The little finger of a prosthetic hand needs a firm core for its outer segment, under a silicone skin 1.4 mm thick that is stretched on and must stay on. With the skin the segment is up to 13.8 mm wide and ends 35 mm from the finger's outer joint. At its root, 5.8 mm from that joint, it is 11.8 mm wide. There a metal head ends in a shoulder with a tang 5 mm wide, 3.4 mm deep and 9.2 mm long, to which the core is glued. A push of 25 N may land on the pad 25 mm from the joint. Weight at the fingertip is unwelcome. 200 a year are needed.

The core is the finger's shape less 1.4 mm all round, a free-form body that PA12 powder printing makes without a mould.

It is solid round the tang, where the load goes in. 25 N on the pad turns the core about the tang's middle with some 365 N mm, which presses the pocket's ends with about 6 MPa. The pocket is 0.15 mm larger all round, for glue. Past the tang the core is hollow with a 1.3 mm wall, to save weight at the fingertip. The pocket opens into that hollow, so the loose powder leaves by the same way and no other hole is needed.

The skin is kept on by shape. The core is 9 mm wide at its mouth and swells to 11 mm within about 5 mm, so the stretched silicone closes in behind the bulge. The surface is tumbled smooth, because grains would wear the skin from inside.

CAD program (CadQuery, mm):

```python
"""Little end."""

import math
from itertools import accumulate
import cadquery as cq

GLUE_GAP = 0.15
CRANK = (3.5, -5.5)  # y and z of the centre of the metal head's lobe, from the outer joint
HEAD_RADIUS = 4.4
LOBE_RADIUS = 2.3
SHOULDER, TANG = 5.8, (5, -0.2, 3.2, 15)  # tang: width, from y, to y, to z
TIPS = {  # rows, then the z and y of the rounded end
    "finger": ([(SHOULDER, 5.9, -3.3, 6.4), (8, 7, -4.2, 7), (11, 7.3, -4.4, 7.1), (20, 7.1, -4.8, 6.4), (29, 7.2, -9.5, 3.6), (35, 6, -10.4, 0.6)], (42.5, -6)),
    "little": ([(SHOULDER, 5.9, -3.2, 6.4), (8, 6.7, -4.2, 7), (11, 6.9, -4.5, 7), (16, 6.9, -4.5, 6.7), (23, 6.8, -6.1, 5.5), (28, 6, -6.4, 3.9)], (35, -3.7)),
    "thumb": ([(SHOULDER, 7.6, -4.4, 6.4), (8, 8.4, -6, 6.8), (11, 8.6, -7, 6.3), (15, 8.3, -8, 5), (22, 9.1, -12.2, 2), (28, 8.5, -13.9, -2)], (34.5, -9.9)),
}
TIP_FULLNESS = 2.3
TIP_WALL = 1.4
END_WALL = 1.3


def turned(point, angle, about=(0, 0)):
    """A point of a plane, turned counter-clockwise."""
    u, v, a = point[0] - about[0], point[1] - about[1], math.radians(angle)
    return about[0] + u * math.cos(a) - v * math.sin(a), about[1] + u * math.sin(a) + v * math.cos(a)


def polar(radius, angle, about=(0, 0)):
    return turned((about[0] + radius, about[1]), angle, about)


def section(z, x0, x1, y0, y1, fullness, back=None, count=24):
    """A closed outline at height z; fullness 2 is an ellipse, 5 nearly square; back: that of the +y half, if it differs."""
    points = []
    for k in range(count):
        c, s = polar(1, 30 + 360 * k / count)
        n = back if back and s > 0 else fullness
        r = (abs(c) ** n + abs(s) ** n) ** (-1 / n)
        points.append(cq.Vector((x0 + x1 + (x1 - x0) * r * c) / 2, (y0 + y1 + (y1 - y0) * r * s) / 2, z))
    return cq.Wire.assembleEdges([cq.Edge.makeSpline(points, periodic=True, parameters=list(range(count + 1)))])


def even(rows, count):
    """Rows at even steps, on curves that pass through the given ones and never overshoot them."""
    steps = [math.hypot(b[0] - a[0], max(abs(v - u) for u, v in zip(a[1:5], b[1:5]))) for a, b in zip(rows, rows[1:])]
    rates = [[(v - u) / h for u, v in zip(a, b)] for a, b, h in zip(rows, rows[1:], steps)]
    slopes = [rates[0], *([2 * p * q / (p + q) if p * q > 0 else 0 for p, q in zip(a, b)] for a, b in zip(rates, rates[1:])), rates[-1]]
    starts, out = [0, *accumulate(steps)], []
    for i in range(count):
        s = i * starts[-1] / (count - 1)
        k = max(j for j in range(len(steps)) if starts[j] <= s)
        t, h = (s - starts[k]) / steps[k], steps[k]
        out.append([(1 + 2 * t) * (1 - t) ** 2 * a + t * (1 - t) ** 2 * h * p + t * t * (3 - 2 * t) * b + t * t * (t - 1) * h * q
                    for a, b, p, q in zip(rows[k], rows[k + 1], slopes[k], slopes[k + 1])])
    return out


def skin(rows, inset=0, end=None, count=16):
    """A smooth solid along z through rows, made smaller all round by inset; end (z, y) closes it with a dome."""
    rows = [(z, x0 + inset, x1 - inset, y0 + inset, y1 - inset, *n) for z, x0, x1, y0, y1, *n in rows]
    if end:
        z, x0, x1, y0, y1, n = rows[-1]
        x, y = (x0 + x1) / 2, (y0 + y1) / 2
        for size, rise in ((0.85, 0.42), (0.65, 0.72), (0.4, 0.91), (0.12, 1)):
            middle = y + (end[1] - y) * rise
            rows.append((z + (end[0] - inset - z) * rise, x + (x0 - x) * size, x + (x1 - x) * size, middle + (y0 - y) * size, middle + (y1 - y) * size, n))
    return cq.Solid.makeLoft([section(*row) for row in even(rows, count + 10 * bool(end))])


def centred(rows):
    return [(z, -half, half, front, back, *(rest or [TIP_FULLNESS])) for z, half, front, back, *rest in rows]


def head_outline():
    _, front, back, end = TANG
    radius = 1.65
    chin, lobe_in, lobe_out = polar(HEAD_RADIUS, 231), polar(LOBE_RADIUS, 231, CRANK), polar(LOBE_RADIUS, 0, CRANK)
    return (
        cq.Workplane("YZ")
        .moveTo(*polar(HEAD_RADIUS, 165))
        .threePointArc(polar(HEAD_RADIUS, 200), chin)
        .lineTo(*lobe_in)
        .threePointArc(polar(LOBE_RADIUS, 300, CRANK), lobe_out)
        .lineTo(5.8, SHOULDER)
        .lineTo(back + radius, SHOULDER)
        .tangentArcPoint((back, SHOULDER + radius), relative=False)
        .lineTo(back, end - radius)
        .tangentArcPoint((back - radius, end), relative=False)
        .lineTo(front + radius, end)
        .tangentArcPoint((front, end - radius), relative=False)
        .lineTo(front, SHOULDER + radius)
        .tangentArcPoint((front - radius, SHOULDER), relative=False)
        .lineTo(-2.6, SHOULDER)
        .close()
    )


def tip_skin(kind, inset=0):
    rows, end = TIPS[kind]
    return skin(centred(rows), inset, end)


kind = "little"
slant = 0

hollow = (
    cq.Workplane("XY", origin=(0, 0, TANG[3] - 1))
    .rect(60, 60)
    .extrude(60)
    .intersect(cq.Workplane(obj=tip_skin(kind, TIP_WALL + END_WALL)))
)
segment = cq.Workplane(obj=tip_skin(kind, TIP_WALL)).cut(hollow)
if slant:
    segment = segment.cut(
        cq.Workplane("XY", origin=(0, TANG[2] - 2, TANG[3] - 4))
        .transformed(rotate=(slant, 0, 0))
        .circle(2.1)
        .extrude(12)
    )
head = head_outline().offset2D(GLUE_GAP).extrude(TANG[0] / 2 + GLUE_GAP, both=True)

result = segment.cut(head)
```
